A split current transformer's housing leg ends in this short tray, open at the back, which holds epoxy up to the plane where the two halves meet. With the seam to the corner tray as datum, the joint plane is at 7 mm; it is ground flush after the resin has set. The outside continues the leg: 25 mm wide at the rim, 32 deep, leaning in 0.5° toward the front.

The corner's lip enters from 0.6 to 2.0 mm, inset 1.1 at the sides and 1.05 at the front. Two staples bridge the rim at the seam, each reaching 5 mm into this piece, 3 mm high, with a prong 1.6 x 1 x 7 mm centred at 4.1. Inside, a 5.5 mm brass insert has its axis 5.5 from the outer face. The piece carries the pour and later a share of the leg's 1900 N closing force, must be V-0 and insulates at 660 V. Yearly need: 40,000.

Spread over the leg's whole 25 x 32 end, 1900 N is only 2.4 MPa, so the choice rests on cementing, insulation and grinding cleanly along with resin. Injection-moulded PC-ABS V0 does all three and matches the corner it is cemented to.

The section is a plain U with 2.2 mm side walls and a 2.1 mm front, which leaves about 0.4 between wall and insert for resin. The seam end starts at 0.6 and is rebated 1.5 deep. The lip goes in with 0.1 to spare at its end and 0.05 all round for cement.

Notches in both rims take the staples, and grooves 1.1 deep in the inner faces take their prongs. The notches reach 5.1 from the seam, so 1.9 mm of full-height rim is left before the joint plane. That end is cut square, with no lip or groove, so grinding meets an unbroken edge. It is moulded to 7.3 mm from the seam, 0.3 past the finished plane, and the extra is ground off with the resin. Moulded to 7.0 it would leave nothing to grind, and a piece moulded or cemented 0.1 mm short would stay below the joint.

CAD program (CadQuery, mm):

```python
"""Lower collar."""

import math
import cadquery as cq

LIMB, DEPTH = 25, 32
WALL, FLOOR, DRAFT = 2.2, 2.1, 0.5
EDGE_R = 1
LOWER_COLLAR = 7  # from the seam to the joint plane, once ground
GRIND = 0.3  # moulded on past the joint plane, and ground off with the resin
GROOVE_W = 1.2
KEY_L, KEY_H, PLAY = 10, 3, 0.1
PRONG_X, PRONG_W, PRONG_T, PRONG_L = 4.1, 1.6, 1, 7
LIP_L, BOND = 1.4, 0.05  # each seam is a cemented half lap, which locates the trays and holds the resin
BUTT = GROOVE_W / 2  # trays meet at the edge of a groove
LEAN = math.tan(math.radians(DRAFT))


def limb_section(inset, front):
    """Across a limb, with its draft: inset from both walls, from y = front to the rim."""
    half = LIMB / 2 - inset
    narrow = half - LEAN * (DEPTH - front)
    return (
        cq.Sketch()
        .polygon([(front, -narrow), (DEPTH, -half), (DEPTH, half), (front, narrow), (front, -narrow)])
        .vertices("<X")
        .fillet(EDGE_R)
    )


def limb(inset, front, length):
    """A length of limb section, from the butt of the seam along +x."""
    return cq.Workplane("YZ", origin=(BUTT, 0, 0)).placeSketch(limb_section(inset, front)).extrude(length)


def key_seat():
    """Cutter for a key of the seam: a notch in the rim, and grooves for the prongs."""
    notch = (
        cq.Workplane("XZ", origin=(0, DEPTH, -LIMB / 2))
        .center(0, WALL / 2)
        .rect(KEY_L + 2 * PLAY, 2 * WALL)
        .extrude(KEY_H)
    )
    prongs = (
        cq.Workplane("XZ", origin=(0, DEPTH - KEY_H, -LIMB / 2))
        .pushPoints([(-PRONG_X, WALL), (PRONG_X, WALL)])
        .rect(PRONG_W + 3 * PLAY, 2 * (PRONG_T + PLAY))
        .extrude(PRONG_L + PLAY, taper=DRAFT)
    )
    return notch.union(prongs)


length = LOWER_COLLAR + GRIND - BUTT
seat = key_seat()

tray = (
    limb(0, 0, length)
    .cut(limb(WALL, FLOOR, length))
    .cut(limb(WALL / 2 - BOND, FLOOR / 2 - BOND, LIP_L + PLAY))
    .cut(seat)
    .cut(seat.mirror("XY"))
)

result = tray
```
